Two Peltier modules under a turntable need a common sink for their heat. Each module takes 15 W, and a 38 m³/h fan serves two such sinks.

Datum: the sink's upper face, with its centre 58 mm from the table's axis; y runs lengthwise and x across. The modules, 15 x 54 mm, lie on that face at (-3.5, -72) and (3.5, 72). Two M3 screws pull each module down, 31 mm either side of its centre along y. Each has a disc spring 8 mm across under its head and pulls 357 N. Four M3 cap screws at (±14.4, ±4) hang the sink from the table through an insulator.

A fixed hood lies 28.5 mm below the face. Its inlet, 36 x 50 mm, draws air from under the sink's middle. It turns with the table, between 36 and 142 mm from the axis. We order 2,000 a year.

The air is drawn off at the middle, so it should enter at both ends and run lengthwise. That calls for straight fins of one section: a sawn 6063-T6 extrusion.

At 40 x 232 mm the outer corner passes √(78² + 116²) = 140 mm from the axis. The height of 27 mm leaves 1.5 mm over the hood, so little air slips past the fins. Nine fins, 1.6 mm thick and 19 mm deep, give 9 x 2 x 19 x 232 = 79,000 mm² of surface.

The base is 8 mm thick. Even without the fins, the springs load it at a module's middle with 357 x (31 - 13.5) / (40 x 8²/6) = 15 MPa.

Screw seats are plunged through the fins. The four hanging screws stand in line with a fin, so each 6.35 mm seat cuts only one. The spring seats are 9.5 mm wide and cut two.

The part in CadQuery (millimetres):

```python
"""Heat sink."""

import cadquery as cq

CLEAR = {3: 3.4, 4: 4.5}


def grid(xs, ys):
    return [(x, y) for x in xs for y in ys]


def pattern(dx, dy, x=0, y=0):
    return grid((x - dx / 2, x + dx / 2), (y - dy / 2, y + dy / 2))


STATION_Y = -72
STACK_X = -3.5
CLAMP_SCREWS = grid((STACK_X,), (-31, 31))
CLAMP_SEAT = 6
SINK_W, SINK_L, SINK_H, SINK_BASE, FIN_T, FINS, SINK_SCREWS, FIN_GAPS = 40, 232, 27, 8, 1.6, 9, pattern(28.8, 8), (6.35, 9.525)
STATION_SCREWS = [(s * x, s * (STATION_Y + y)) for s in (1, -1) for x, y in CLAMP_SCREWS]

SINK_SEATS = list(zip((SINK_SCREWS, STATION_SCREWS), FIN_GAPS, (SINK_BASE, CLAMP_SEAT)))


sink = (
    cq.Workplane("XY")
    .rect(SINK_W, SINK_L)
    .extrude(-SINK_BASE)
    .rarray((SINK_W - FIN_T) / (FINS - 1), 1, FINS, 1)
    .rect(FIN_T, SINK_L)
    .extrude(-SINK_H)
)
for places, d, seat in SINK_SEATS:
    bottom = cq.Workplane("XY", origin=(0, 0, -SINK_H))
    sink = sink.cut(bottom.pushPoints(places).circle(d / 2).extrude(SINK_H - seat, combine=False))
    sink = sink.cut(bottom.pushPoints(places).circle(CLEAR[3] / 2).extrude(SINK_H, combine=False))

result = sink
```
